- Keeps fingers off the end of a live contact pin (1,000 V) when the connector is open.
- Datum: front face of the surrounding shell, Z back. The shell's bore is Ø34, and a 12 mm test finger must not pass between.
- Mounts on a brass stud, Ø10, Z9–15, with three saw teeth 0.3 deep. The last tooth's steep face is at Z13.3, with a 0.5 mm groove behind it, and holds against a forward pull.
- Behind the stud, a shoulder at Z15 and a Ø19.5 pin.
- A socket that fits the Ø19.5 pin slides over it at every mating, after it has pushed back a sprung cover: 400 times.
- Must not stand out of the shell.
- Needed: 20,000 a year.

The guard touches live metal, so I choose a flame-retardant PA6, injection moulded.

It is Ø19.2, just under the pin, so the socket clears it. Its tip lies 0.5 mm inside the shell, with a 3 mm round to find the socket and push the cover. The gap to the bore is about 7.4 mm along the side and 10.6 mm at the rounded tip, both under 12 mm.

A solid plug would sink, so it is cored from behind: a 3 mm floor, an outer skirt of 1.6 mm and a hub of 1.4 mm. The hub's bore is 0.1 mm under the stud. A 0.2 mm bead drops into the last tooth's groove and keeps the cap from being drawn off. The space between hub and skirt also lets the hub swell on the stud. In the mould that space is full of steel, so the ring core must draw out first, by its full 11.5 mm; only then can the hub swell and the bead strip off the centre core.

CAD program (CadQuery, mm):

```python
"""Tip cap."""

import cadquery as cq
from math import radians, tan

CORE_DRAFT = 0.6  # degrees, on long cores
TIGHT = 0.1  # interference of press fits in plastic
CONTACT_Z = 9
PIN_Z = 15
SPIGOT_D = 10
BARBS = 3
BARB_PITCH = 1.6
CAP_D, CAP_Z, CAP_ROUND = 19.2, 0.5, 3
CAP_FLOOR, CAP_SKIRT, CAP_HUB = 3, 1.6, 1.4  # walls
CAP_BEAD = 0.2  # in the hub; catches behind the last barb


def drafted(length, angle=CORE_DRAFT):
    return length * tan(radians(angle))


def profile(*corners):
    """Half section through the axis, from corners (radius, z); a third number rounds that corner."""
    points = [corner[:2] for corner in corners]
    face = cq.Sketch().polygon(points + points[:1])
    for r, z, *rounding in corners:
        if rounding:
            face = face.reset().vertices(cq.selectors.NearestToPointSelector((r, z, 0))).fillet(rounding[0])
    return face.reset()


outer, hub, floor = CAP_D / 2, (SPIGOT_D - TIGHT) / 2, CAP_Z + CAP_FLOOR
lean, catch = drafted(PIN_Z - floor), CONTACT_Z + BARBS * BARB_PITCH
bead = (hub, catch + 0.5), (hub - CAP_BEAD, catch + 0.1), (hub - CAP_BEAD, catch - 0.25), (hub, catch - 0.4)
cap = cq.Workplane("XZ").placeSketch(profile(
    (0, CAP_Z), (outer - drafted(PIN_Z - CAP_Z), CAP_Z, CAP_ROUND), (outer, PIN_Z), (outer - CAP_SKIRT, PIN_Z),
    (outer - CAP_SKIRT - lean, floor, 0.5), (hub + CAP_HUB + lean, floor, 0.5), (hub + CAP_HUB, PIN_Z), (hub + 0.3, PIN_Z),
    (hub, PIN_Z - 0.3), *bead, (hub, CONTACT_Z), (hub - lean, floor, 0.8), (0, floor),
)).revolve(360, (0, 0, 0), (0, 1, 0))

result = cap
```
